Please design the guard ring round the foot of our indoor robot; 60 a year. Datum: floor midway between the wheels, x forward.

It lies on a steel plate, top at z 76, x −261 to 271, about ±222 wide, corner radii 160 front and 171 rear. Beside the wheels, over x ±88, it is cut away from y ±163 outward. Threads in or through the plate: M4 at (211, ±170), (−110, ±209), (100, ±210), (110, ±210) and in pairs 18 apart near (−226, ±136); M5 at (253, 0). M6 screw ends lie at (252, ±53).

Keep clear of tyres (x ±83, y to ±213), caster nuts at (199, ±149) and (−175, ±149), and small wheels below the plate reaching x 274 and −260, y ±227.

A soft safety strip, 25 high and 20 deep, goes round the front half at z 50 to 75. It must lead the skirt by 12. The skirt starts at z 84, 287 ahead and 240 to each side. The strip's lead enters at y 104. Charging contacts, Ø20, pass the rear at y ±30, z 57. Stay 25 off the floor. Bumps reach 100 N.

A ring over half a metre long, needed 60 times a year, suits one forming mould: 3 mm ABS, vacuum formed, routed and painted. The wall gets 3° of draft to leave the mould, and the top edge a 7 mm round.

The strip sets the outline. The front at x 283.5 and the half width of 234.5 hold at z 28, where the draft starts; at the strip's middle, z 62.5, the wall stands 34.5 × tan 3° = 1.8 further in. In front the strip's face is at 283.5 − 1.8 + 20 = 301.7, 14.7 ahead of the skirt. At the sides 234.5 − 1.8 + 20 = 252.7 leads by 12.7, and in the front corners, of radius 172.5, it is 12.2. An outline 2.5 smaller, which leaves the draft out of account, would lead by only 10 at the sides and 9.7 in the corners, and miss the 12 by up to 2.3.

The top lies on the plate and ends at z 79, 5 below the skirt. One opening, 490 × 406 with large corners, bares the caster nuts; two bays widen it to 434 over a length of 176 for the tyres. What remains is a rim that carries all the screws. The M6 screw ends get 8 mm holes, as does the strip's lead, and the contacts 21 mm.

The lower edge stays 38 above the floor. Bumps pass from the strip through the wall into the screwed rim. Beside the tyres, where the plate is cut away, the rim bridges 210 between screws. With the smaller outline it would be 12.3 wide there, and 100 N in the middle would bend it inward by 3 to 5, depending on how firmly its ends are held; only 4 are free to the tyre. At 14.8 wide it is two thirds stiffer, and bends by 3 / 1.67 to 5 / 1.67, or 2 to 3.

CAD program (FreeCAD, mm):

```python
"""Bumper."""

import FreeCAD as App
import Part
from FreeCAD import Vector
import math

WALL = 3  # formed ABS covers
CLEAR = {3: 3.4, 4: 4.5, 5: 5.5, 6: 6.6, 8: 9, 10: 11}
SIDES = (-1, 1)  # right, left
WHEEL_W = 46
TRACK = 380
BASE_ROWS = [(289, 40, -281, 40, 242, 3.05, 3.0), (285, 125, -275, 125, 237, 3.05, 3.0), (282, 175, -270, 175, 231, 3.08, 3.0), (279, 221, -262, 221, 222, 3.12, 3.0),
             (273, 260, -244, 270, 212, 3.3, 3.0), (259, 296, -212, 322, 202, 3.65, 3.05), (233, 320, -167, 374, 193, 4.2, 3.1), (202, 332, -116, 418, 182, 4.9, 3.1),
             (170, 338, -66, 452, 164, 5.0, 3.1), (140, 341, -10, 481, 130, 4.4, 3.1)]
BASE_TAPER = 2.5  # degrees by which its sides close in toward the back
SHELL_SCREWS = [(150, 97), (155, 240)]
# The contact edge, set back by the draft, leads the skirt by 12 with this outline.
BUMPER_X, BUMPER_HALF, BUMPER_R, BUMPER_TAPER, BUMPER_Z, BUMPER_DRAFT = (-271, 283.5), 234.5, (181, 172.5), 2, 38, 3
BUMPER_OPENING, BUMPER_ROUND = (490, 406, 134, 155), 7
EDGE_Z = (50, 75)
PLATE_TOP = 76
BUMPER_TOP, BUMPER_SCREWS = PLATE_TOP + WALL, [(211, -170), (211, 170), (-110, -209), (-110, 209)]
WHEEL_BAY_X = 88
TIP_WHEELS = [(241, 74), (115, 205), (-115, 193), (-227, 74)]
TIP_SCREWS = (11, 21)
EDGE_GROMMET = (222, 104)
CONTACT_Y = 30
CONTACT_Z = 57
CONTACT_D = 20
SKIRT_SCREW = (122, 222, 94)
SKIRT_KEEPER_X = 253
ANCHOR_Y = 216
ANCHOR_SCREW_X = (100, 110)
REAR_BLOCK_SCREWS = [(-22, -9), (-22, 9)]


def blend(rows, count, size=lambda row: row):
    """That many rows at even steps along a smooth curve through the given ones."""
    knots = [0]
    for a, b in zip(rows, rows[1:]):
        knots.append(knots[-1] + math.dist(size(a), size(b)))
    steps = [b - a for a, b in zip(knots, knots[1:])]
    columns = []
    for values in zip(*rows):
        rates = [(b - a) / h for a, b, h in zip(values, values[1:], steps)]
        carry, bends = [0], [0]
        for k in range(1, len(steps)):
            pivot = 2 * (steps[k - 1] + steps[k]) - steps[k - 1] * carry[-1]
            carry.append(steps[k] / pivot)
            bends.append((6 * (rates[k] - rates[k - 1]) - steps[k - 1] * bends[-1]) / pivot)
        bends.append(0)
        for k in range(len(steps) - 1, 0, -1):
            bends[k] -= carry[k] * bends[k + 1]
        column = []
        for i in range(count):
            s = knots[-1] * i / (count - 1)
            k = min(sum(knot <= s for knot in knots), len(steps)) - 1
            t = (s - knots[k]) / steps[k]
            column.append((1 - t) * values[k] + t * values[k + 1] - steps[k] ** 2 * t * (1 - t) * ((2 - t) * bends[k] + (1 + t) * bends[k + 1]) / 6)
        columns.append(column)
    return list(zip(*columns))


def oval(front, rear, half, n, middle, count=48):
    """Points (x, y) round a rounded square; n is 2 for an ellipse and grows with the fullness; (in front, behind) if they differ."""
    points = []
    for k in range(count):
        c, s = math.cos(math.tau * k / count), math.sin(math.tau * k / count)
        power = n[c < 0] if isinstance(n, tuple) else n
        r = (abs(c) ** power + abs(s) ** power) ** (-1 / power)
        points.append((middle + r * c * (front - middle if c > 0 else middle - rear), r * s * half))
    return points


def skin(rings):
    """The solid lofted through flat rings of points."""
    wires = []
    for ring in rings:
        curve = Part.BSplineCurve()
        curve.interpolate(Points=ring, PeriodicFlag=True, Parameters=[float(k) for k in range(len(ring) + 1)])
        wires.append(Part.Wire([curve.toShape()]))
    return Part.makeLoft(wires, True, False, False, 8)


def meets(body, start, way):
    """Where a line from start, inside the body, first leaves it: the point and the outward normal."""
    inside = Part.makeLine(start, start + way * 1000).common(body)
    point = min((v.Point for v in inside.Vertexes if (v.Point - start).Length > 0.001), key=lambda p: (p - start).Length)
    face = min(body.Faces, key=lambda f: f.distToShape(Part.Vertex(point))[0])
    normal = face.normalAt(*face.Surface.parameter(point))
    if normal.dot(way) < 0:
        normal = normal * -1
    return point, normal


def sides(*points):
    """Each point (x, y) on the right and on the left."""
    return [(x, side * y) for x, y in points for side in SIDES]


def bores(seats, d, reach=12):
    """Drilled holes through a cover, square to its skin."""
    return [Part.makeCylinder(d / 2, 2 * reach, point - normal * reach, normal) for point, normal in seats]


def base_rings(rows, count):
    slope = math.tan(math.radians(BASE_TAPER))
    return [[Vector(x, y * (1 + slope * x / half), zr + (zf - zr) * (x - rear) / (front - rear)) for x, y in oval(front, rear, half, (nf, nr), (front + rear) / 2)]
            for front, zf, rear, zr, half, nf, nr in blend(rows, count, lambda row: row[:4])]


def upright(size, z0=0, z1=600):
    """A block with rounded upright edges (length, width, radius, and a second radius if the rear corners differ)."""
    block = Part.makeBox(size[0], size[1], z1 - z0, Vector(-size[0] / 2, -size[1] / 2, z0))
    for end, radius in ((1, size[2]), (-1, size[-1])):
        corners = [e for e in block.Edges
                   if abs(e.CenterOfMass.x - end * size[0] / 2) < 0.01 and abs(abs(e.CenterOfMass.y) - size[1] / 2) < 0.01
                   and abs(e.CenterOfMass.z - (z0 + z1) / 2) < 0.01]
        block = block.makeFillet(radius, corners)
    return block


def footing(seat, z):
    """A level frame at that height, plumb with the skin's inside at the seat; x points outward."""
    point, normal = seat
    inside = point - normal * WALL
    return App.Placement(Vector(inside.x, inside.y, z), App.Rotation(Vector(0, 0, 1), math.degrees(math.atan2(normal.y, normal.x))))


def in_plan(frames, points):
    return [tuple(frame.multVec(Vector(x, y, 0)))[:2] for frame in frames for x, y in points]


def shell_seats(k):
    """Of the rear shell's lower or upper screws."""
    base = skin(base_rings(BASE_ROWS, 22))
    return [meets(base, Vector(0, side * SHELL_SCREWS[k][0], SHELL_SCREWS[k][1]), Vector(-1, 0, 0)) for side in SIDES]


def rear_blocks():
    return [footing(seat, BUMPER_TOP) for seat in shell_seats(0)]


def footprint(by, z):
    """The bumper's outline at that height, grown by that much all round."""
    lean = math.radians(BUMPER_TAPER)
    left = []
    for x, r, start, end in ((BUMPER_X[1] - BUMPER_R[1], BUMPER_R[1], 0, math.pi / 2 + lean),
                             (BUMPER_X[0] + BUMPER_R[0], BUMPER_R[0], math.pi / 2 + lean, math.pi)):
        y = BUMPER_HALF + x * math.tan(lean) - r / math.cos(lean)
        left.append([Vector(x + (r + by) * math.cos(a), y + (r + by) * math.sin(a), z) for a in (start, (start + end) / 2, end)])
    right = [[Vector(p.x, -p.y, p.z) for p in arc[::-1]] for arc in left[::-1]]
    arcs = left + right
    edges = []
    for arc, following in zip(arcs, arcs[1:] + arcs[:1]):
        edges.append(Part.Arc(*arc).toShape())
        edges.append(Part.LineSegment(arc[-1], following[0]).toShape())
    return Part.Wire(edges)


def bumper_body(inset=0.0):
    below = 10
    bottom, top = BUMPER_Z - below, PLATE_TOP + WALL - inset
    draft = (top - bottom) * math.tan(math.radians(BUMPER_DRAFT))
    body = Part.makeLoft([footprint(-inset, bottom), footprint(-inset - draft, top)], True, True)
    return body.makeFillet(BUMPER_ROUND - inset, [e for e in body.Edges if e.CenterOfMass.z > top - 0.01])


def bumper_opening():
    return [upright(BUMPER_OPENING, PLATE_TOP - 1), upright((2 * WHEEL_BAY_X, TRACK + WHEEL_W + 8, 6), PLATE_TOP - 1)]


def anchor_screws():
    return sides(*[(x, 2 * ANCHOR_Y - SKIRT_SCREW[1]) for x in ANCHOR_SCREW_X])


def edge_outlet():
    """Where the contact edge's lead passes the bumper."""
    return meets(bumper_body(), Vector(*EDGE_GROMMET, sum(EDGE_Z) / 2), X)


def bumper_holes():
    """Seats and their diameter."""
    return [(level(BUMPER_SCREWS + anchor_screws() + in_plan(rear_blocks(), REAR_BLOCK_SCREWS), BUMPER_TOP), CLEAR[4]), (level([(SKIRT_KEEPER_X, 0)], BUMPER_TOP), CLEAR[5]),
            (level(sides((BUMPER_X[0], CONTACT_Y)), CONTACT_Z, X * -1), CONTACT_D + 1), ([edge_outlet()] + level([(x, y) for x, y in tip_screws() if x > BUMPER_OPENING[0] / 2], BUMPER_TOP), 8)]


def tip_screws():
    return sides(*[(x + way * TIP_SCREWS[0], y - TIP_SCREWS[1]) for x, y in TIP_WHEELS for way in SIDES])


X = Vector(1, 0, 0)
Z = Vector(0, 0, 1)


def level(points, z, way=Z):
    return [(Vector(x, y, z), way) for x, y in points]


bumper = bumper_body().cut(bumper_body(WALL))
bumper = bumper.cut(Part.makeBox(700, 700, 20, Vector(-350, -350, BUMPER_Z - 20)))
for block in bumper_opening():
    bumper = bumper.cut(block)
for seats, d in bumper_holes():
    for bore in bores(seats, d, 6):
        bumper = bumper.cut(bore)

result = bumper
Part.show(result)
```
